The deck of a greenhouse robot is a 1.5 mm sheet lying on two frame tubes. Under the near half of its lift, two like strips, one behind the other, must hold that sheet down and take a fitter's weight on one hand.

- Area to cover with both: 464 mm across, 374 mm along.
- Threads in the tubes: M6, 426 mm apart across the robot, 123 mm from each strip's near edge.
- Load: 300 N at mid-span, without a lasting bend, the deck not counted.
- The lift's legs come down to 17 mm above the deck.
- Fitters reach in here, and the air is damp.
- 100 a year.

Two strips of 186 mm fill the 374 mm with 1 mm to spare for each. They are plain laser-cut S235, 464 mm wide and powder-coated.

The hand load sets the thickness. Over 426 mm, 300 N gives 32 N m. A 3 mm strip has a section modulus of 186 x 3² / 6 = 279 mm³, so it sees 115 MPa. At 2 mm it would be 258 MPa, above the steel's 235.

The two holes are 7.6 mm for M6 screws, which lets the strip follow the welded frame's tolerance. With low heads the whole stack stays well under the legs.

The rims are broken by 0.3 mm on both faces, for hands and for the coat. Four 70 x 9 mm slots run in a row across the strip, and the corners are rounded by 3 mm.

The model, in CadQuery:

```python
"""Base strip. The origin is the middle of its underside; its near edge lies at y = -93."""

import cadquery as cq

CLEAR = {2.5: 2.9, 3: 3.4, 4: 4.5, 5: 5.5, 6: 6.6, 8: 9, 10: 11}
RIM = 0.3  # broken edge of a large sheet piece
RAIL_X = 213
LIFT_X = 232  # half of the strip's width
BASE_T = 3
BASE_STRIP_L = 186
BASE_SLOT_Y, BASE_STRIP_SCREW_Y = -55, 30

strip = (
    cq.Workplane("XY")
    .box(2 * LIFT_X, BASE_STRIP_L, BASE_T, centered=(True, True, False))
    .edges("|Z")
    .fillet(3)
    .faces(">Z")
    .workplane(origin=(0, 0, 0))
    .pushPoints([(x, BASE_SLOT_Y) for x in (-175, -85, 85, 175)])
    .slot2D(70, 9)
    .cutThruAll()
)

# Chamfers both faces of the sheet, round its outline and openings but not round holes
strip = strip.faces("|Z").edges().chamfer(RIM)

strip = (
    strip.faces(">Z")
    .workplane(origin=(0, 0, 0))
    .pushPoints([(side * RAIL_X, BASE_STRIP_SCREW_Y) for side in (-1, 1)])
    .hole(CLEAR[6] + 1)
)

result = strip
```
